Supply current of 250 A enters each pole of a contactor from a cable behind the panel and goes to a series coil in front of it, and this conductor joins the two. All heights are from the panel's front face: the coil's flat end, 16 mm wide, is brazed on between 102 and 126 mm in front; an insulating base has a slot 21.5 mm long from 57 down to 36 mm, through which the conductor is lowered from the front; and a cleat with an M6 bolt at 29.5 mm supports the same side of it, on a face set back 4 mm from the coil's and drafted by 0.5°. The cable's M10 bolt sits 80 mm behind, nothing may reach beyond 125 mm, and 3,000 are made a year.

I make the whole run from coil to cable in one strip, so that the only joints are the braze and the cable's bolt. It is laser-cut from 6 mm copper, joggled, and tinned after brazing. The plain section of 16 × 6 mm carries 2.6 A/mm².

The joggle takes up the 4 mm between the coil's face and the cleat's, and the long leg leans 0.5° to lie flat on the drafted cleat. Above the joggle there is enough straight bar for the coil's full 24 mm lap.

The 6.6 mm hole for the cleat's bolt would cut the strip to 56 mm², or 4.4 A/mm². The bar therefore widens to 21 mm between 22 and 57 mm from the panel, which leaves 86 mm² and also fills the slot, so the bar cannot turn. The eye for the cable is 21 mm across too, the most that passes the slot with about 0.25 mm on each side. The bar ends 92 mm behind the panel's face.

The model, in FreeCAD:

```python
"""Line bar."""

import FreeCAD as App
import Part
from FreeCAD import Vector

DRAFT = 1
REAR = 92  # the line bars end this far behind the panel's face
SIDES = (-1, 1)
EAR_FLOOR = 57
LUG_HOLE, LUG_EDGE = 10.5, 12  # for M10 cable lugs
BLOW = (168, 126)
BAR_W = 16
BAR_T = 6
JOGGLE = 4
EYE_D = 21
LINE_BOLT = 29.5
CLEAT_Z = 22
LINE_LEG = App.Placement(Vector(0, -JOGGLE, EAR_FLOOR), App.Rotation(Vector(1, 0, 0), -DRAFT / 2)) * App.Placement(
    Vector(0, 0, -EAR_FLOOR), App.Rotation()
)  # the line bar follows its cleat's draft


def bent(t, w, r, p):
    """A strip along its middle line in the YZ plane, with sharp corners at first; r is the inside radius."""
    rims = ([], [])
    ways = [(b - a).normalize() for a, b in zip(p, p[1:])]
    for at, a, b in zip(p, ways[:1] + ways, ways + ways[-1:]):
        for s, rim in zip(SIDES, rims):
            rim.append(at + Vector(s * t / 2, 0, 0).cross(a + b) * (1 / (1 + a.dot(b))))
    points = rims[0] + rims[1][::-1]
    face = Part.Face(Part.makePolygon(points + points[:1]))
    strip = face.translated(Vector(-w / 2, 0, 0)).extrude(Vector(w, 0, 0))

    # the two bends of the joggle turn opposite ways
    middle = (p[1] + p[2]) * 0.5
    inside, outside = [], []
    for e in strip.Edges:
        c = e.CenterOfMass
        if abs(e.BoundBox.XLength - w) < 0.01 and abs(c.z - middle.z) < 15:
            inner = (c.y < middle.y) == (c.z > middle.z)
            (inside if inner else outside).append((c, e))
    strip = strip.makeFillet(r, [e for c, e in inside])
    corners = [c for c, e in outside]
    edges = [e for e in strip.Edges if any((e.CenterOfMass - c).Length < 0.01 for c in corners)]
    return strip.makeFillet(r + t, edges)


def across(d, z, y0, depth):
    """A cylinder through the leg's thickness, in the leg's own frame."""
    return Part.makeCylinder(d / 2, depth, Vector(0, y0, z), Vector(0, 1, 0))


leg = [LINE_LEG.multVec(Vector(0, 0, z)) for z in (74, -REAR)]
bar = bent(BAR_T, BAR_W, 8, [Vector(0, 0, BLOW[1] + 3), Vector(0, 0, 94)] + leg)

eye_z = LUG_EDGE - REAR
eye = across(EYE_D, eye_z, -BAR_T / 2, BAR_T)
eye = eye.rotated(Vector(0, 0, eye_z), Vector(0, 1, 0), 90)  # keeps the seam inside the bar

# shoulders fill the base's slot and make up for the bolt's hole
shoulders = Part.makeBox(EYE_D, BAR_T, EAR_FLOOR - CLEAT_Z, Vector(-EYE_D / 2, -BAR_T / 2, CLEAT_Z))
shoulders = shoulders.makeFillet(2, [e for e in shoulders.Edges if abs(e.BoundBox.YLength - BAR_T) < 0.01])

holes = [across(d, z, -BAR_T, 2 * BAR_T) for d, z in ((LUG_HOLE, eye_z), (6.6, LINE_BOLT))]

matrix = LINE_LEG.toMatrix()
bar = bar.multiFuse([s.transformed(matrix) for s in (eye, shoulders)]).removeSplitter()
for hole in holes:
    bar = bar.cut(hole.transformed(matrix))

result = bar.removeSplitter()
Part.show(result)
```
